This is the left outer side of a bench instrument, next to a bay that holds a 400 °C heater and a fan-cooled heat sink. It must let air in and keep fingers out. Coordinates: y back from the cabinet front, z up from the bench.

The wall stands outside a floor tray whose flanges reach z 28, with M3 screws at z 21, y 60, 200 and 340. The top sheet's underside is at z 483.5; its M3 screws come down 9 mm in from the wall's outer face, at y 114 and 350. The rear sheet's inner face is at y 377; its M3 screws are 10 mm in, at z 60, 250 and 440. Two M4 screws at y 10, z 41 and 155, hold a plastic front shell. A 1 kg door, 222 mm wide, hangs on two hinges with M3 screws at y 8, z 238, 262, 428 and 452. An earth stud goes at y 338, z 200. Build rate: 200 a year.

Air, door and neighbouring sheets decide this wall. I laser-cut it from 1.5 mm DC01, fold it and powder coat it. A 16 mm flange along the top and another down the rear turn inward, to take the top and rear screws and stiffen the long edges. The rear flange starts at z 32, so it clears the tray's flange, which ends at z 28.

Four rows of 24 slots, each 3.5 x 28 mm, give 94 cm² of opening, and no finger passes a 3.5 mm slot. Two rows are low and two high, so that air can enter at both levels. The earth stud's place between them stays plain.

The door pulls on its upper hinge with about 10 N x 111 / 190 = 6 N. That is small, but 1.5 mm sheet holds no useful thread, so hinge, top and rear screws all get holes for M3 clinch nuts.

The model, in CadQuery:

```python
"""Left wall."""

import math

import cadquery as cq

CLEAR = {3: 3.4, 4: 4.5, 5: 5.5, 6: 6.6}  # ISO 273 medium
CLINCH = {3: (4.2, 6.3, 1.5), 4: (5.4, 7.9, 2)}  # self-clinching nuts: shank, body, height

DEPTH, SKIRT, TOP = 380, 8, 485
SKIN, BASE_T = 1.5, 2
BEND = 2 * SKIN  # outer radius of the skins' bends
FLOOR = SKIRT + BASE_T
BACK = DEPTH - 2 * SKIN  # inner face of the rear panel
FLANGE, TRAY_H = 16, 20
VENT_Y, VENT_PITCH, VENTS, VENT_W, VENT_H, VENT_ROWS = 131, 8.1, 24, 3.5, 28, (59, 108, 356, 404)
HINGE_Z = (250, 440)
EAR_Y = 10
EAR_Z = (41, 155)
LEFT_SCREWS = [(y, FLOOR + 11) for y in (60, 200, 340)]
EAR_SCREWS = [(EAR_Y, z) for z in EAR_Z]
HINGE_SCREWS = [(8, z + dz) for z in HINGE_Z for dz in (-12, 12)]
TOP_SCREWS = [(9, y) for y in (114, 350)]
REAR_SCREWS = [(10, z) for z in (60, 250, 440)]


def fold(start, web, along, length):
    """A square flange, inner radius SKIN. start is on its outer corner; the web runs off along web."""
    outer = BEND * (1 - math.sqrt(0.5))
    inner = BEND - SKIN * math.sqrt(0.5)
    return (
        cq.Workplane(cq.Plane(origin=start, xDir=web, normal=along))
        .moveTo(BEND, 0)
        .threePointArc((outer, outer), (0, BEND))
        .lineTo(0, FLANGE)
        .lineTo(SKIN, FLANGE)
        .lineTo(SKIN, BEND)
        .threePointArc((inner, inner), (BEND, SKIN))
        .close()
        .extrude(length)
    )


def drill(plane, origin, points, d, depth):
    """Holes at points, running from the plane along its normal."""
    return cq.Workplane(plane, origin=origin).pushPoints(points).circle(d / 2).extrude(depth)


top = TOP - SKIN
vents = [(VENT_Y + k * VENT_PITCH, z) for z in VENT_ROWS for k in range(VENTS)]
rear_z = SKIRT + TRAY_H + 4

result = (
    cq.Workplane("YZ")
    .moveTo(0, SKIRT)
    .rect(BACK - BEND, top - BEND - SKIRT, centered=False)
    .pushPoints(vents)
    .rect(VENT_W, VENT_H)
    .extrude(SKIN)
    .union(fold((0, BACK - 6, top), (0, 0, -1), (0, -1, 0), BACK - 6))
    .union(fold((0, BACK, rear_z), (0, -1, 0), (0, 0, 1), top - FLANGE - 4 - rear_z))
    .cut(drill("YZ", (0, 0, 0), LEFT_SCREWS, CLEAR[3], SKIN))
    .cut(drill("YZ", (0, 0, 0), EAR_SCREWS, CLEAR[4], SKIN))
    .cut(drill("YZ", (0, 0, 0), HINGE_SCREWS, CLINCH[3][0], SKIN))
    .cut(drill("XY", (0, 0, top - SKIN), TOP_SCREWS, CLINCH[3][0], SKIN))
    .cut(drill("XZ", (0, BACK, 0), REAR_SCREWS, CLINCH[3][0], SKIN))
)
```
